- Make 200,000 a year of the grip for three or more fingers on a pair of hand shears.
- Datum: pivot axis; x toward the blade tips, y away from the thumb's handle, z = 0 at mid-thickness.
- Blade: its 2 mm steel tang lies at z = -1 to 1, with a 3.5 mm hole at (-40, 8) and a tail from y = -3 to 2 that ends at x = -74. Ahead of the tang the blade's outer face is at z = -3.75. No play is allowed.
- Finger hole: x = -56 to -120, about 18 mm high through the middle, its lower edge near y = 7. It gets a soft lining 2 mm thick at mid-height.
- The forefinger rests outside the hole, on the shoulder facing the blades, and needs 1.5 mm of the same soft material.
- When shut, the thumb's handle stops against this one at (-44, -2) with about 300 N.
- Load: 150 N at (-86, 7), toward the thumb's handle.

ABS moulded round the tang leaves no play, and the plug through the 3.5 mm hole keys it. The handle is 10 mm thick with the steel at its middle. Its crowned sides are widest at z = 0, where the mould opens.

The bar below the finger hole carries the squeeze. The tang's tail runs inside it, but ends at x = -74, short of the load at -86, so the ABS alone must bridge the rest. The bar is therefore about 11 mm deep at mid-height. The ABS stress is estimated at up to 20 MPa, close to what it bears for a lasting load, and needs a test.

Toward the faces the bar steps back from a 4.6 mm rib, which the lining wraps. The shoulder is set back 1.5 mm on its side and both faces, so the soft rest ends flush.

Pins hold the tail from both sides in the mould. Their 2 mm holes open into the lining's seat and are filled with it.

The model, in FreeCAD:

```python
"""Finger handle. Its origin is the middle of the tang's 3.5 mm hole, at (-40, 8) from the pivot; the outlines below are measured from the pivot."""

import math
import FreeCAD as App
import Part
from FreeCAD import Vector

SHEET = 2
BEND_R = 3  # inside, the least that the strip bears
ROW_R, ROW_X, ROW_Y = 640, -15, 10.4  # the flange's curve, and where it lies furthest out
HEEL = (-14.5, -9)
CORNER_R = 1
MESH = 5  # from the outer face to the middle of the teeth
PITCH = 5
TOOTH_H = PITCH / 2
BOW = 0.65  # each row rises to its tip by about as much as the blade springs back under the edge pressure
TOP = MESH + TOOTH_H / 2 + BOW
RAKE, FACE_STOCK, FACE_END = 5, 0.1, -20  # the ground cutting face: its lean, its depth at the crests, its end
CRANK_AT, CRANK_HEADING, CRANK_L = (-23, 7), 129, 10  # the tang steps over to the handle's middle
RUN_OUT, FLANGE_END = (-22, 9.5), (-38, 14)  # between these the flange is coined out flat and widens into the tang
NECK, NECK_R = (-28.8, 2.8), 10  # where the heel meets the tang
FINGER_TANG = [(-48.5, 17.5), (-45.5, 12), (-49, 5.5), (-59, 2), (-74, 2.3), (-74, -3), (-60, -2.2), (-44, 0)]
KEY_D = 3.5  # holes that key the plastic to the tang
FINGER_KEYS = [(-40, 8)]
GRIP, COVER = 10, 1.25  # the thickness, and the plastic over the blade's outer face
TANG_RISE = GRIP / 2 - COVER - SHEET / 2
TANG_TOP = TANG_RISE + SHEET
NOSE_R, DRAFT = 0.8, 1.5
CROWN = 0.33  # how much of their sweep the sides have made, halfway to the face
FINGER_OUTLINE = [
    (-28, 0.5, -28.5, 1), (-44, -2, -44, -1), (-60, -4, -60, -3), (-80, -5.5, -80, -4), (-99, -6, -99, -3.5),
    (-114, -4.5, -113, -1), (-124, 4.5, -121.5, 5), (-125, 17, -123.5, 16.5), (-112.5, 29, -111.5, 28), (-96, 34.5, -95.5, 33),
    (-78, 35.5, -78, 34), (-60, 30, -60.5, 28.5), (-47, 22, -47.5, 21), (-34, 15.5, -34.5, 14.5), (-13.5, 12, -14.5, 11)]
FINGER_LOOP = [
    (-56.5, 11.5, -47.5, 12), (-59, 17.5, -51.5, 20.5), (-68, 23, -64, 29), (-85, 26.5, -84, 33), (-103, 24, -103, 30),
    (-116.5, 19, -118, 22), (-120.5, 13, -123, 13.5), (-118.5, 6.5, -119.5, 4), (-111.5, 5, -110, 0),
    (-99, 7, -98, -1), (-86, 7.5, -84, -1.5), (-73, 6.5, -70, -1), (-62.5, 5.5, -58, 0), (-57.5, 7, -50.5, 4)]
LINER, RIB = 2, 4.6  # the liner at the waist, and the handle's rib that it wraps
FINGER_PINS = (-71, 0.8)
PIN_D = 2
REST_EDGE = [(-59, 1), (-48.5, 4), (-43.5, 8), (-35.5, 18.5)]  # the soft rest for the forefinger, on the shoulder
REST_END = [(-56, 33), (-61.5, 23)]
REST_SKIN, REST_FACING = 1.5, 57  # its thickness, and the way that the shoulder faces
CRANK_PLANE = App.Placement(Vector(*CRANK_AT, 0), App.Rotation(CRANK_HEADING, 0, 90))
REACH = 125  # past every end of a blade


def rounded(points, corners):
    """A polygon with some of its corners (point, radius) rounded."""
    radii = dict(corners)
    first = last = Vector(*points[0], 0)
    edges = []
    for before, corner, after in zip(points, points[1:], [*points[2:], points[0]]):
        start = end = at = Vector(*corner, 0)
        if corner in radii:
            radius = radii[corner]
            back = (Vector(*before, 0) - at).normalize()
            ahead = (Vector(*after, 0) - at).normalize()
            half = back.getAngle(ahead) / 2
            start = at + back * (radius / math.tan(half))
            end = at + ahead * (radius / math.tan(half))
            middle = at + (back + ahead).normalize() * (radius / math.sin(half) - radius)
        edges.append(Part.LineSegment(last, start).toShape())
        if corner in radii:
            edges.append(Part.Arc(start, middle, end).toShape())
        last = end
    edges.append(Part.LineSegment(last, first).toShape())
    return Part.Face(Part.Wire(edges))


def along_row(section, end):
    """A section (y, z) carried along the flange's curve, from inside the blade back to x = end."""
    first, last = (math.degrees(math.asin((x - ROW_X) / ROW_R)) for x in (10, end))
    centre = Vector(ROW_X, ROW_Y - ROW_R, 0)
    axis = Vector(0, 0, 1)
    return section.revolve(centre, axis, first - last).rotated(centre, axis, -first)


def flange_tool(lift, end):
    """What lies outside the flange's outer face (lift 0) or its inner face (lift SHEET)."""
    bend = BEND_R + SHEET - lift
    side = ROW_Y - lift
    sides = Part.makePolygon([Vector(ROW_X, y, z) for y, z in [
        (side, lift + bend),
        (side, 3 * MESH),
        (5 * ROW_Y, 3 * MESH),
        (5 * ROW_Y, -MESH),
        (0, -MESH),
        (0, lift),
        (side - bend, lift),
    ]])
    middle = bend * (1 - math.sqrt(0.5))
    arc = Part.Arc(
        Vector(ROW_X, side - bend, lift),
        Vector(ROW_X, side - middle, lift + middle),
        Vector(ROW_X, side, lift + bend),
    )
    return along_row(Part.Face(Part.Wire([*sides.Edges, arc.toShape()])), end)


def plate_tool(lift):
    """What lies above the cranked plate's outer face (lift 0) or its inner face (lift SHEET)."""
    shift = lift * math.tan(math.atan2(TANG_RISE, CRANK_L) / 2)
    foot, crown = (-shift, lift), (CRANK_L - shift, TANG_RISE + lift)
    profile = rounded(
        [(-REACH, 3 * MESH), (-REACH, lift), foot, crown, (REACH, crown[1]), (REACH, 3 * MESH)],
        [(foot, BEND_R + SHEET - lift), (crown, BEND_R + lift)],
    )
    profile.Placement = CRANK_PLANE
    normal = CRANK_PLANE.Rotation.multVec(Vector(0, 0, 1))
    return profile.translated(normal * -REACH).extrude(normal * (2 * REACH))


def flange_die():
    """What lies outside the flange, but for the wedge where it runs out into the tang."""
    corners = [RUN_OUT, FLANGE_END, (FLANGE_END[0] - SHEET, FLANGE_END[1]), (FLANGE_END[0] - SHEET, RUN_OUT[1]), RUN_OUT]
    outline = Part.makePolygon([Vector(x, y, TANG_RISE) for x, y in corners])
    wedge = Part.Face(outline).extrude(Vector(0, 0, 3 * MESH))
    return flange_tool(0, FLANGE_END[0]).cut(wedge)


def plan(tang):
    """The outline of the blade's rear, as far as the pivot, with room for the flange."""
    return rounded(
        [HEEL, (0, HEEL[1]), (0, FLANGE_END[1]), FLANGE_END, *tang, NECK],
        [*((corner, CORNER_R) for corner in tang), (NECK, NECK_R)],
    )


def make_finger_blade():
    """The rear of the finger blade: a plate with a flange and a cranked tang."""
    # within the handle the flange is level with the tang
    flange = (
        Part.makeBox(2 * REACH, REACH / 2, TANG_TOP, Vector(-REACH, -REACH / 4, 0))
        .common(flange_tool(SHEET, FLANGE_END[0] - SHEET))
    )
    hollow = plate_tool(SHEET).cut(flange)
    edge = ROW_Y - FACE_STOCK
    foot = (edge - TOP * math.tan(math.radians(RAKE)), 0)
    cutting_face = Part.makePolygon(
        [Vector(ROW_X, y, z) for y, z in [foot, (ROW_Y + 1, 0), (ROW_Y + 1, TOP), (edge, TOP), foot]]
    )
    ground = along_row(Part.Face(cutting_face), FACE_END)
    blade = (
        plan(FINGER_TANG)
        .extrude(Vector(0, 0, TOP))
        .common(plate_tool(0))
        .cut(flange_die())
        .cut(hollow)
        .cut(ground)
    )
    for key in FINGER_KEYS:
        blade = blade.cut(Part.makeCylinder(KEY_D / 2, TOP, Vector(*key, 0)))
    return blade.removeSplitter()


def between(rows, share=0.0, more=0.0):
    """Points a share of the way from each row's first point to its second, and so many mm further."""
    pairs = [(Vector(*row[:2], 0), Vector(*row[2:], 0)) for row in rows]
    return [a + (b - a) * share + (b - a).normalize() * more for a, b in pairs]


def spline(points, periodic=False):
    """A smooth edge through points."""
    curve = Part.BSplineCurve()
    curve.interpolate(Points=points, PeriodicFlag=periodic)
    return curve.toShape()


def ring_wire(z, points):
    """A smooth closed outline."""
    return Part.Wire([spline([p + Vector(0, 0, z) for p in points], periodic=True)])


def nosed_wire(z, points):
    """An outline closed by a straight nose with rounded corners, taken from the foot of a slab."""
    points = [p + Vector(0, 0, z) for p in points]
    nose = Part.LineSegment(points[-1], points[0]).toShape()
    slab = Part.Face(Part.Wire([spline(points), nose])).extrude(Vector(0, 0, 1))
    upright = [edge for edge in slab.Edges if edge.BoundBox.ZLength > 0.5]
    slab = slab.makeFillet(NOSE_R, upright)
    return min(slab.Faces, key=lambda face: face.CenterOfMass.z).OuterWire


def mirrored(half):
    """A body above the middle, and the same below."""
    return half.fuse(half.mirror(Vector(0, 0, 0), Vector(0, 0, 1)))


def lofted(levels, ring=True, ruled=False):
    """A body through outlines (z, points) above its middle, and the same below."""
    outline = ring_wire if ring else nosed_wire
    return mirrored(Part.makeLoft([outline(z, points) for z, points in levels], True, ruled, False, 8))


def crowned(outline, thickness=GRIP):
    """A handle with flat faces and crowned sides."""
    return lofted([(0, between(outline)), (thickness / 4, between(outline, CROWN)), (thickness / 2, between(outline, 1))], ring=False)


def seat(loop):
    """The handle's room for a liner, with a rib all round its waist."""
    lean = (GRIP - RIB) / 2 * math.tan(math.radians(DRAFT))
    return lofted([(0, between(loop, 0, LINER)), (RIB / 2 - 0.5, between(loop, 0.1, 0.9 * LINER)),
                   (RIB / 2, between(loop, 1, -lean)), (GRIP / 2, between(loop, 1))], ruled=True)


def rest():
    """The room for the soft layer round the finger handle's shoulder."""
    facing = math.radians(REST_FACING)
    core = crowned(FINGER_OUTLINE, GRIP - 2 * REST_SKIN).translated(
        Vector(-REST_SKIN * math.cos(facing), -REST_SKIN * math.sin(facing), 0)
    )
    edge = [Vector(*point, 0) for point in REST_EDGE]
    end = [Vector(*point, 0) for point in REST_END]
    outline = Part.Wire([spline(edge), *Part.makePolygon([edge[-1], *end, edge[0]]).Edges])
    return mirrored(Part.Face(outline).extrude(Vector(0, 0, GRIP)).cut(core))


def pins(at):
    """The holes of the mould's support pins, down to each face of the tang."""
    return mirrored(Part.makeCylinder(PIN_D / 2, RIB / 2, Vector(*at, SHEET / 2)))


result = (
    crowned(FINGER_OUTLINE)
    .cut(seat(FINGER_LOOP))
    .cut(rest())
    .cut(pins(FINGER_PINS))
    .cut(make_finger_blade().translated(Vector(0, 0, COVER - GRIP / 2)))
    .removeSplitter()
    .translated(Vector(-FINGER_KEYS[0][0], -FINGER_KEYS[0][1], 0))
)
Part.show(result)
```
